This is the lower half of a controller box on top of a motor. Heights run from the motor's top flat; positions are (along, across) from the cover's middle, plus to the rear.

The flat is 48 mm wide, and 58 mm from +23 to +49. It has M4 threads at (28, ±24.5) and (44, ±24.5), M3 at (-43, ±20), and a 20 x 38 opening for leads at (36, 0). A 1 mm gasket there is squeezed to 0.8.

The cover's rim lies at 16, on a gasket squeezed to 0.4. It is 110 x 80 outside and 100 x 73 inside, with 9 mm corner cuts. It takes M4 screws at (-50, 34) and (50, -34), and 3 mm guide dowels at the other corners.

Inside, a plug needs M3 threads at (36, ±23.5) and a small board at (-8, ±19). The controller weighs 1 kg. IP54, 300 a year.

At 300 a year I mill this from 6061 plate in two set-ups, the tray from above and the foot from below. A casting tool would cost more than it saves.

Height is short: between the gaskets there are 14.8 mm. The tray is 8.6 mm deep. Its floor is 3 mm thick, and 6.2 mm above the foot, where all the M3 threads lie. These run right through, and the gasket under the foot closes them.

The foot is 3.2 mm high and follows the motor's flat, with ears to each side round the opening where the M4 screws sit. The rest of the plate stays at least 4 mm above the motor.

The tray repeats the cover's inner outline, so the gasket has the same land above and below. Its cut corners leave solid metal for the two M4 threads and the dowels. The dowel holes are 0.02 mm tight and 6 mm deep, so the dowels stand firm while the cover slides down them.

The part in CadQuery (millimetres):

```python
"""Box base. Its origin lies on the foot's underside."""

from math import radians, tan
import cadquery as cq

PIN_GRIP = 0.02  # the dowel holes are so much under size
CLEAR = {3: 3.4, 4: 4.5, 5: 5.5, 6: 6.6}
DRILL_POINT = tan(radians(20))  # height of a 140 degree point over its radius
FRAME = 80
FLAT_END = 24
BOSS_START = 226
BOSS_END = 252
BOX_X, BOX_LENGTH, BOX_CORNER, BASE_OVERHANG = 203, 110, 4, 1
FOOT_Z = 40.8
BASE_Z = 44
BASE_FLOOR = 47
BASE_TOP = 55.6
FOOT_CORNER = 3
FOOT_EAR = 30.5
ROOM_LENGTH = 100
ROOM_WIDTH = 73
ROOM_CUT = 9
ROOM_CORNER = 6
WINDOW_X = (BOSS_START + BOSS_END) / 2 - BOX_X
WINDOW_SIZE = (20, 38)
WINDOW_CORNER = 3.5
FOOT_SCREWS_4 = [(WINDOW_X + dx, y) for dx in (-8, 8) for y in (-24.5, 24.5)]
FOOT_SCREWS_3 = [(-43, y) for y in (-20, 20)]
BOX_SCREWS = [(-50, 34), (50, -34)]
BOX_DOWELS = [(x, -y) for x, y in BOX_SCREWS]
BOX_DOWEL_DEPTH = 6
PHASE_SCREWS = [(WINDOW_X, y) for y in (-23.5, 23.5)]
LEAD_BOARD_X = -2
LEAD_BOARD_HOLES = [(-6, y) for y in (-19, 19)]


def box_outline(length, width, cut):
    x, y = length / 2, width / 2
    upper = [(x, y - cut), (x - cut, y), (cut - x, y), (-x, y - cut)]
    return upper + [(-u, -v) for u, v in upper]


def drilled(d, depth):
    """A blind hole with its point and lead-in, into -z."""
    r = d / 2
    return (
        cq.Workplane("XZ")
        .polyline([(0, -depth - r * DRILL_POINT), (r, -depth), (r, -0.3), (r + 0.3, 0), (0, 0)])
        .close()
        .revolve(360, (0, 0, 0), (0, 1, 0))
    )


def above(z):
    return cq.Workplane("XY", origin=(0, 0, z))


LEAD_BOARD_SPOTS = [(LEAD_BOARD_X + x, y) for x, y in LEAD_BOARD_HOLES]

# The foot, with an ear on each side under the boss
back, front = -BOX_LENGTH / 2, BOX_LENGTH / 2 + BASE_OVERHANG
ear_back, ear_front = BOSS_START - 1 - BOX_X, BOSS_END + 1 - BOX_X
r = FOOT_CORNER
foot = (
    cq.Workplane("XY")
    .moveTo(front, 0)
    .lineTo(front, FLAT_END - r)
    .tangentArcPoint((front - r, FLAT_END), relative=False)
    .tangentArcPoint((ear_front, FLAT_END + r), relative=False)
    .lineTo(ear_front, FOOT_EAR - r)
    .tangentArcPoint((ear_front - r, FOOT_EAR), relative=False)
    .lineTo(ear_back + r, FOOT_EAR)
    .tangentArcPoint((ear_back, FOOT_EAR - r), relative=False)
    .lineTo(ear_back, FLAT_END + r)
    .tangentArcPoint((ear_back - r, FLAT_END), relative=False)
    .lineTo(back + r, FLAT_END)
    .tangentArcPoint((back, FLAT_END - r), relative=False)
    .lineTo(back, 0)
    .mirrorX()
    .extrude(BASE_Z - FOOT_Z)
)

base = (
    above(BASE_Z - FOOT_Z)
    .center(BASE_OVERHANG / 2, 0)
    .rect(BOX_LENGTH + BASE_OVERHANG, FRAME)
    .extrude(BASE_TOP - BASE_Z)
    .edges("|Z")
    .fillet(BOX_CORNER)
)

room = (
    above(BASE_FLOOR - FOOT_Z)
    .polyline(box_outline(ROOM_LENGTH, ROOM_WIDTH, ROOM_CUT))
    .close()
    .extrude(BASE_TOP - BASE_FLOOR)
    .edges("|Z")
    .fillet(ROOM_CORNER)
)

window = (
    cq.Workplane("XY")
    .center(WINDOW_X, 0)
    .rect(*WINDOW_SIZE)
    .extrude(BASE_TOP)
    .edges("|Z")
    .fillet(WINDOW_CORNER)
)

part = (
    foot.union(base)
    .cut(room)
    .cut(window)
    .faces(">Z")
    .workplane(origin=(0, 0, 0))
    .pushPoints(FOOT_SCREWS_4)
    .hole(CLEAR[4])
    .pushPoints(FOOT_SCREWS_3)
    .hole(CLEAR[3])
    .pushPoints(PHASE_SCREWS + LEAD_BOARD_SPOTS)
    .hole(3)
    .pushPoints(BOX_SCREWS)
    .hole(4)
)

dowel_hole = drilled(3 - PIN_GRIP, BOX_DOWEL_DEPTH)
for x, y in BOX_DOWELS:
    part = part.cut(dowel_hole.translate((x, y, BASE_TOP - FOOT_Z)))

result = part
```
